Work travels past eight stations on this turning plate, the top of an index table. Heights count from the face of the steel flange that drives it, angles from the right.

- Outside Ø160. Facing up on a 130 mm circle: six M6 threads and two 8 mm pins, 16 mm proud.
- Flange: Ø110, with six M5 threads on Ø65 every 60° from 30°, and two 5 mm dowels at 60° and 240° that stand 8 mm out. The dowels stay in the flange when the plate is lifted off.
- A fixed ring, Ø158, ends 3 mm below the flange's face.
- A fixed cap stands in the centre: Ø45 up to 15 mm, Ø70 above that. It is slotted for the cable too, and is unscrewed before the plate comes off.
- It must lift off past a cable up to 9 mm thick that runs out from the centre, without unplugging it.
- At rest: 52 N m about the axis, and 1,500 N down within the 130 mm circle. Tooling weighs 30 kg.
- Its own mass: at most 2 kg.
- 200 a year.

At about 530 cm³ the dial weighs 1.4 kg in 6061-T6; in steel it would be 4.2 kg, over the limit. It is turned on both sides, 35 mm thick, then drilled and slotted in one set-up.

A 2 mm deep register drops over the Ø110 flange and leaves 1 mm above the fixed ring. The Ø75 recess takes the M5 heads on Ø65 and gives the cap's Ø70 head 2.5 mm all round. Its floor is an 8 mm web on the flange, with a 52 mm bore round the cap's foot.

The dowels carry the torque: 52,000 / 65 = 800 N each, which presses on 5 × 8 mm of aluminium with 20 MPa. Their holes are 5.02 mm, a slip fit, so the dial lifts off them.

A 12.5 mm slot runs from the bore to the edge at 180° for the cable. The M6 threads start at 15°, so the nearest one keeps 7.5 mm of metal to the slot. They are 15 mm deep, 2.5 diameters.

CAD program (OpenSCAD, mm):

```openscad
// Dial. z = 0 is its underside, 2 mm below the flange's face.
// FLANGE_TOP and DIAL_Z are heights in the whole table; only their difference counts here.

$fn = 96;

EDGE = 0.5;  // chamfers
FINE_EDGE = 0.3;
PUSH_FIT = 0.02;  // the clearance of the dowels' holes
FLANGE_D = 110;
FLANGE_TOP = 112;
DIAL_D = 160;
DIAL_Z = 110;
DIAL_H = 35;
DIAL_RECESS = 75;
DIAL_SLOT = 12.5;
TOOLING_R = 65;
TOOLING_START = 15;
TOOLING_HOLES = [TOOLING_START : 60 : 359];
PIN_ANGLES = [45, 225];
PIN_D = 8;
TOOLING_THREAD = 15;
PIN_DEPTH = 17;
DIAL_BORE = 52;
DIAL_WEB = 10;
DIAL_SCREW_R = 32.5;
DIAL_SCREWS = [30 : 60 : 359];
DIAL_PINS = [60, 240];
DIAL_PIN_D = 5;
M6_PITCH = 1;
M6_TAP_DRILL = 5;
M5_CLEAR = 5.5;
eps = 0.01;

module polar(r, angle, z = 0) {
    rotate(angle) translate([r, 0, z]) children();
}

// A blind hole down from z = 0, with the drill's point.
module drilled(d, depth) {
    rotate_extrude()
        polygon([[0, eps], [d / 2, eps], [d / 2, -depth], [0, -depth - 0.3 * d]]);
}

// A blind thread down from z = 0, chamfered at its mouth; its core hole goes three pitches further.
module tapped(d, core, pitch, depth) {
    end = depth + 3 * pitch;
    rotate_extrude()
        polygon([
            [0, eps],
            [d / 2 + FINE_EDGE + eps, eps],
            [d / 2, -FINE_EDGE],
            [d / 2, -depth],
            [core / 2, -depth],
            [core / 2, -end],
            [0, -end - 0.3 * core]
        ]);
}

// The turned body: bore, recess and register, with chamfered rims.
module body() {
    r = DIAL_D / 2;
    bore = DIAL_BORE / 2;
    recess = DIAL_RECESS / 2;
    register = FLANGE_D / 2;
    register_h = FLANGE_TOP - DIAL_Z;
    rotate_extrude($fn = 360)
        polygon([
            [bore, register_h],
            [register, register_h],
            [register, EDGE],
            [register + EDGE, 0],
            [r - EDGE, 0],
            [r, EDGE],
            [r, DIAL_H - EDGE],
            [r - EDGE, DIAL_H],
            [recess + EDGE, DIAL_H],
            [recess, DIAL_H - EDGE],
            [recess, DIAL_WEB],
            [bore, DIAL_WEB]
        ]);
}

difference() {
    body();

    translate([-DIAL_D, -DIAL_SLOT / 2, -eps])
        cube([DIAL_D, DIAL_SLOT, DIAL_H + 2 * eps]);

    for (a = TOOLING_HOLES)
        polar(TOOLING_R, a, DIAL_H)
            tapped(6, M6_TAP_DRILL, M6_PITCH, TOOLING_THREAD);

    for (a = PIN_ANGLES)
        polar(TOOLING_R, a, DIAL_H)
            drilled(PIN_D, PIN_DEPTH);

    for (a = DIAL_SCREWS)
        polar(DIAL_SCREW_R, a, -eps)
            cylinder(d = M5_CLEAR, h = DIAL_H);

    // F7: the dial lifts off, and the dowels stay in the flange
    for (a = DIAL_PINS)
        polar(DIAL_SCREW_R, a, -eps)
            cylinder(d = DIAL_PIN_D + PUSH_FIT, h = DIAL_H);
}
```
